On top of a driverless truck's post sits a small sensor head. This part is its floor: it carries a navigation lidar above, a floor lamp below, and the sheet cover.

All positions are from the post's axis, forward positive:
- Post: steel tube, 50 mm fore and aft, 80 mm across, 4 mm wall. The part is joined to its end for good. Cables come up inside.
- Lidar: 72 mm in diameter, centred at 121. Two M4 screws from below, 26 mm to each side.
- Floor lamp: two M5 screws from below at 61, 12 mm to each side.
- Cover: 106 mm wide inside, its rear wall at −33. M4 screws enter level from both sides at 73 and −12.
- A careless hand may press on the front edge with 200 N.

Indoors, 300 a year.

The cover's screws enter from the side, so the floor has to be thick enough to take a thread in its edge. With 10 mm plate, an M4 hole at mid-height leaves 3 mm above and below. That saves folded flanges or welded nuts, and the part stays a flat laser-cut plate of S235, welded to the tube.

It is 106 mm wide to fill the cover, and runs from 33 mm behind the post's axis to 161 mm ahead, 4 mm past the lidar. The front corners have a 40 mm radius, which follows the round lidar. The overhang from the tube is 136 mm, so 200 N at the front edge gives 200 × 136/(106 × 10²/6) = 15 MPa, and the lidar stays level.

A window of 36 x 50 mm lets the cables up. It is smaller than the tube's inside, so the plate covers the whole wall for welding. The lidar's holes are clear at 4.5 mm; the lamp's are tapped.

The model, in build123d:

```python
"""Sensor plate.

x runs to the rear, and the post's axis is at x = -97. The underside, which meets the post, is z = 0.
"""

from math import cos, radians, sin
from build123d import *

Y = Vector(0, 1, 0)
CUT = Mode.SUBTRACT
SIDES = (-1, 1)


def polar(radius, angle, centre=(0, 0)):
    return centre[0] + radius * cos(radians(angle)), centre[1] + radius * sin(radians(angle))


def circle_of(diameter, count, first=0, centre=(0, 0)):
    return [polar(diameter / 2, first + 360 * k / count, centre) for k in range(count)]


COVER_T = 2
PLATE_T = 10
POST_X = -97
MAST_FRONT = -258
MAST_REAR = -62
MAST_W = 110
MAST_SCREW_X = (-170, -85)
LIDAR_X = -218
LIDAR_HOLES = circle_of(52, 2, 90)
SPOT_AT = (-192, 1034)
SPOT_PITCH = 24
BOX_L = 1200
CLEAR = {3: 3.4, 4: 4.5, 5: 5.5, 6: 6.6, 8: 9, 10: 11}


def peg(diameter, start, way, length, mode=Mode.ADD):
    with Locations(Plane(start, z_dir=way)):
        Cylinder(diameter / 2, length, align=(Align.CENTER, Align.CENTER, Align.MIN), mode=mode)


def holes(diameter, *spots):
    with Locations(*spots):
        Hole(diameter / 2, depth=2 * BOX_L)


def bores(diameter, spots):
    """Blind holes, each as (mouth, way, depth)."""
    for mouth, way, depth in spots:
        peg(diameter, mouth, way, depth, CUT)


def both(size):
    return -size / 2, size / 2


def outline(*points, radius=0, plane=Plane.XY):
    """A closed outline; a third number is that corner's own radius."""
    with BuildSketch(plane) as sketch:
        with BuildLine():
            Polyline(*[p[:2] for p in points], close=True)
        make_face()
        for p in points:
            if r := p[2] if len(p) > 2 else radius:
                fillet(sketch.vertices().sort_by_distance((*p[:2], 0))[0], r)
    face = sketch.sketch.face()
    return face if face.normal_at().dot(plane.z_dir) > 0 else -face


def mirrored(*half):
    """The points of one half of an outline, and their mirror image about its first axis."""
    return [*half, *[(p[0], -p[1], *p[2:]) for p in reversed(half)]]


def slot(centre, width, height, radius, z=0):
    return outline(*[(centre[0] + a * width / 2, centre[1] + b * height / 2) for a, b in ((-1, -1), (1, -1), (1, 1), (-1, 1))], radius=radius, plane=Plane.XY.offset(z))


SPOT_HOLES = [(SPOT_AT[0] + 34, y) for y in both(SPOT_PITCH)]

with BuildPart() as part:
    extrude(outline(*mirrored((MAST_FRONT, MAST_W / 2 - COVER_T, 40), (MAST_REAR - COVER_T, MAST_W / 2 - COVER_T, 3))), PLATE_T)
    extrude(slot((POST_X, 0), 36, 50, 8), PLATE_T, mode=CUT)
    holes(CLEAR[4], *[(LIDAR_X + x, y) for x, y in LIDAR_HOLES])
    holes(5, *SPOT_HOLES)
    bores(4, [((x, side * (MAST_W / 2 - COVER_T), PLATE_T / 2), Y * -side, 10) for side in SIDES for x in MAST_SCREW_X])

result = part.part
```
